- Job: shows from every side of a robot hand's wrist that the hand is live. Its lamps sit on a 29 mm round board inside it.
- Below it: the wrist neck's flat top, from 42 to 47 mm diameter. Take this face as height 0.
- Above it: the palm's collar, 45.5 mm in diameter, with its underside at height 2.0.
- Inside it: four feet of the palm, on a 41.96 mm circle, with open gaps between them for the light. Screws through these feet clamp neck and palm together.
- Load: none is intended; the clamping force must stay in the feet.
- Dry indoor use, touched by hands. 600 a year.

The ring has to pass light and stay out of the clamped joint. It is turned from acrylic tube and parted off. The tool leaves matt faces, and these spread the points of light, so no frosting step is needed.

It is 1.95 mm high in the 2.0 mm gap. The 0.05 mm left over means that the screws pull the feet home and do not squeeze the acrylic, which could crack. This holds only with close limits. The gap is the feet's height of 3.0 mm less the 1.0 mm recess in the neck in which they stand. At a common ±0.05 mm on these two and on the ring, the ring could be 0.10 mm too high and take the clamping force. So the ring must be 1.90 to 1.95 mm high, and feet and recess must be held to ±0.02 mm each, which leaves a gap of at least 1.96 mm.

The 42.2 mm bore clears the feet by 0.12 mm all round, enough to drop on and still sit centred. The outside is 46 mm: 0.25 mm proud of the collar above, so the light also shows at a slant, and 0.5 mm inside the neck's edge, which shields it from knocks. Trapped between its neighbours, it needs no glue or screws.

CAD program (CadQuery, mm):

```python
"""Light ring. Z points up to the palm; the brief's height 0, the neck's top, is at z = 22."""

import cadquery as cq

NECK_TOP = 22
HAND_BASE = 24
COLLAR_D = 45.5
FOOT_D = 42

result = (
    cq.Workplane("XY", origin=(0, 0, NECK_TOP))
    .circle((COLLAR_D + 0.5) / 2)
    .circle((FOOT_D + 0.2) / 2)
    .extrude(HAND_BASE - 0.05 - NECK_TOP)
)
```
